Each wheel of a rail cart hangs, with its two bearing housings, under a seat that bridges two frame walls. From the wheel's mid-plane the walls' faces are 98.1 mm outward and 95 mm inward. The wheel is 224 mm in diameter and 82 mm wide, with its axle 61.9 mm below the seating faces, and rises through the seat. The housing feet are 172 x 40 mm, centred 67 mm outward and 68 mm inward. Each takes two M12 screws, 70 mm to either side of the axle, and an 8 mm dowel in the middle. Between each foot and the seat lies a shim pack, 1.9 mm nominal and 0.3 to 3.5 mm at need, which sets the axle's height within 0.05 mm. A wheel pushes up with 10 kN, half through each foot. Both feet must sit at one height, but the welded frame, up to 2 m long, is too large to machine. Eight per product make 160 a year.

Since the frame can't be machined, accuracy has to be in this piece before welding. I laser-cut it from 15.88 mm S235 and mill two 50 mm wide lands to 12.7 mm in one set-up, so both feet start from the same height. What the welding then pulls out of line, the shim packs take up. Four 6.6 mm holes hold it for milling, then bolt it to the welding jig. Screw and dowel holes follow in the welded frame, through a drill jig.

The plate is 240 mm long, with a 202 x 90 mm window. At the lowest face the wheel's chord is 191 mm, so it clears by about 5.5 mm at each end and 4 mm at each side. The strips beside the window are 19 mm wide, 12.4 at the jig holes. With each foot's 5 kN about 31 mm from its wall, they see 155,000 / 1,021 = 152 MPa where the lands thin them, even if the walls give no clamping. The lands hold one full diameter of M12 thread.

The part in build123d (millimetres):

```python
"""Seat plate, drawn upside down: z = 0 is its upper face in use, and z runs down to the lands.
x = 0 is above the axle; y runs outward from the wheel's mid-plane."""

from build123d import *

T8 = 7.94
T13 = 12.7
T16 = 15.88
CLEAR = {4: 4.5, 5: 5.5, 6: 6.6, 8: 9, 10: 11, 12: 13.5, 16: 16.5}  # clearance holes
WHEEL_W = 82
WHEEL_IN, WHEEL_OUT = -WHEEL_W / 2, WHEEL_W / 2
COLLAR_W = 14
OUTER_SEAT, INNER_SEAT = WHEEL_OUT + COLLAR_W, WHEEL_IN - COLLAR_W
LEAD_IN = 1
HOUSING_W = 40
FOOT_BOLT_X = 70
BEARING_DEPTH = 8  # from the housing's face to the bearing
DOWEL_SLIP = 8.1
FLOAT = 1  # the outer bearing locates the shaft; the inner one has no bore circlip and stands this far off its shoulder
OUTER_HOUSING, INNER_HOUSING = OUTER_SEAT - BEARING_DEPTH, INNER_SEAT + BEARING_DEPTH - FLOAT
OVERHANG = 6
RAIL_X = 288
TOP_W = 800
SIDE_X = TOP_W / 2 - OVERHANG
PLATE_OUT, PLATE_IN = SIDE_X - RAIL_X, 95  # from the rail to the outside of the outer plate, and to the inner plate
SEAT_L = 240
WINDOW_L = 202
WINDOW_GAP = 4
LAND_W, LAND_Y, JIG_PITCH = 50, 65, 40  # the seats are faced as loose plates, and bolted to a jig for welding


def grid(pitch):
    """The four corners of a centred rectangle."""
    return [(a * pitch[0] / 2, b * pitch[1] / 2) for a in (-1, 1) for b in (-1, 1)]


SEAT_HOUSINGS = (OUTER_HOUSING + HOUSING_W / 2, INNER_HOUSING - HOUSING_W / 2)
SEAT_SCREWS = [(x, y) for y in SEAT_HOUSINGS for x in (-FOOT_BOLT_X, FOOT_BOLT_X)]
SEAT_DOWELS = [(0, y) for y in SEAT_HOUSINGS]
SEAT_JIG_HOLES = grid(((SEAT_L + WINDOW_L) / 2, JIG_PITCH))


def seat_blank():
    with BuildPart() as part:
        with BuildSketch():
            with Locations((0, -PLATE_IN)):
                Rectangle(SEAT_L, PLATE_IN + PLATE_OUT - T8, align=(Align.CENTER, Align.MIN))
            RectangleRounded(WINDOW_L, WHEEL_W + 2 * WINDOW_GAP, 6, mode=Mode.SUBTRACT)
        extrude(amount=T16)
        with Locations(*SEAT_JIG_HOLES):
            Hole(CLEAR[6] / 2)
    return part.part


blank = seat_blank()
with BuildPart() as part:
    add(blank)
    with BuildSketch(Plane.XY.offset(T13)):
        with Locations((0, LAND_Y), (0, -LAND_Y)):
            Rectangle(SEAT_L, LAND_W)
    extrude(amount=T16 - T13, mode=Mode.SUBTRACT)
    with Locations(*SEAT_SCREWS):
        Hole(12 / 2)
    with Locations(*[(x, y, T13) for x, y in SEAT_DOWELS]):
        CounterSinkHole(DOWEL_SLIP / 2, DOWEL_SLIP / 2 + LEAD_IN, counter_sink_angle=90)

result = part.part
```
